Through a chamber port of 35 mm bore and up to 44.4 mm length, the chamber's wall included, this hollow part carries the fixed head of an evaporation source and guides an 18 mm tube that slides along its axis. Measured from the port's sealing face, it starts 6 mm outside, in a 34 mm flange socket with a 22 mm bore behind it; a split clamp of 28 mm bore grips it from 45.8 to 55.3 mm inside, and a guide bush, 22.05 mm outside and 20 mm long, ends flush at 55.3 mm. The head weighs 30 N and hangs 296 mm inside; the bush leaves the tube only 0.1 mm of clearance, yet the bellows outside the flange must be pumped through this part to 3e-11 mbar, after baking at 230 °C; yearly need: 40.

The port limits the outside and the sliding tube limits the inside. A 33.95 mm diameter leaves 0.5 mm all round in the port, and a 22 mm bore leaves 2 mm round the tube. The part is turned from 304L, to weld to the flange. Neck, outside and bush seat are cut in one chucking, so that the tube runs true to the clamp.

With the bush nearly closing the bore, the bellows would hardly pump. An 8 mm hole therefore opens the wall 24 mm inside the sealing face, short of the bush. It would still face the port's wall across 0.5 mm, so a flat 2.5 mm deep runs from 16 mm inside to the clamp and widens that gap to 3 mm.

The end steps down to a 28 mm neck, whose shoulder sets the clamp's position. This is the weakest section: 30 N x 250 mm / 1,334 mm³ = 5.6 MPa, which is low for 304L.

The part in CadQuery (millimetres):

```python
"""Stem. z runs into the chamber from the end in the flange socket; the port's sealing face is at z = 6."""

import cadquery as cq

PLATE_T = 9.5
BAR_L = 179
BACK_X = PLATE_T + BAR_L
FRAME_L = BACK_X + PLATE_T
PLAY = 0.05
CF_T = 12.7
STEM_SOCKET = 6
STEM_D = 34
STEM_BORE = 22
NECK_D = 28
PUMP_D, PUMP_AT, PUMP_FLAT = 8, 30, 2.5  # the bellows is pumped through a hole, and along a flat inside the port
CLAMP_X = 256.5
CLAMP_T = 9.5
STEM_X = FRAME_L + CF_T - STEM_SOCKET
STEM_L = CLAMP_X + CLAMP_T - STEM_X

STEM = [(STEM_BORE / 2, 0), (STEM_D / 2 - 0.5, 0), ((STEM_D - PLAY) / 2, 0.5), ((STEM_D - PLAY) / 2, STEM_L - CLAMP_T),
        (NECK_D / 2, STEM_L - CLAMP_T), (NECK_D / 2, STEM_L - 0.4), (NECK_D / 2 - 0.4, STEM_L), (STEM_BORE / 2, STEM_L)]
FLAT_FROM = PUMP_AT - PUMP_D

# pump-out for the bellows
pump_hole = (
    cq.Workplane("YZ", origin=(STEM_D / 2 - PUMP_FLAT, 0, PUMP_AT))
    .circle(PUMP_D / 2)
    .extrude(-6)
)
flat = (
    cq.Workplane("XY", origin=(STEM_D / 2, 0, FLAT_FROM))
    .box(2 * PUMP_FLAT, STEM_D, STEM_L, centered=(True, True, False))
)

result = (
    cq.Workplane("XZ")
    .polyline(STEM)
    .close()
    .revolve(360, (0, 0, 0), (0, 1, 0))
    .cut(pump_hole)
    .cut(flat)
)
```
